Design the locking pin that keeps a rate table's fork from turning while someone loads it.

The pin slides in an upright reamed bore, 12 mm in diameter and 60 deep, open at the bottom. Take the guide's lower face as zero. The fixed socket below is 12.2 mm in diameter and 9 deep, and its mouth is at −15 mm. A slot in the guide's side lets an M5 thumb screw, fixed in the pin, move between +27 and +39 mm. The screw is also the handle and the clamp, and reaches 16 mm in from the guide's flank, which is 15 mm from the pin's axis.

A proximity switch 5 mm in diameter looks at the bore at +53 mm. It must see the pin when raised and lose it on the way down.

Side load at the socket is 1.7 kN. Indoors, handled daily; 12 a year.

Between guide and socket the pin is a short cantilever. Lowered, it reaches 8 mm into the socket, so the load acts 15 + 4 = 19 mm below the guide. That gives 32 N m, and on a diameter of 11.94 mm the stress is 193 MPa. I turn it from 42CrMo4, which leaves a wide margin for a knock, and nickel-plate it against rust and wear.

The length is 66 mm. Raised, the tip is at −11 mm, 4 mm clear of the socket, and the top is at +55, in front of the switch. Lowered by 12 mm, the top is at +43 and the switch has lost it.

The M5 thread goes right across, 50 mm above the tip. That section stays inside the guide, away from the highest bending. A 1.5 mm chamfer on the tip finds the socket; the top has 0.5 mm. The 0.06 mm of play lets the pin slide by hand.

The model, in CadQuery:

```python
"""Stow pin, upright, with z = 0 at its tip. Raised, the tip is 11 mm below the guide's lower face."""

import cadquery as cq

LOCK_PIN_D = 12
LOCK_PIN_L = 66
LOCK_PIN_Z = -11
LOCK_KNOB_Z = 39
LOCK_PIN_TAP = 5

pin = (
    cq.Workplane("XY")
    .circle((LOCK_PIN_D - 0.06) / 2)
    .extrude(LOCK_PIN_L)
    .faces("<Z")
    .chamfer(1.5)
    .faces(">Z")
    .chamfer(0.5)
)

tap = (
    cq.Workplane("YZ", origin=(0, 0, LOCK_KNOB_Z - LOCK_PIN_Z))
    .circle(LOCK_PIN_TAP / 2)
    .extrude(LOCK_PIN_D / 2, both=True)
)

result = pin.cut(tap)
```
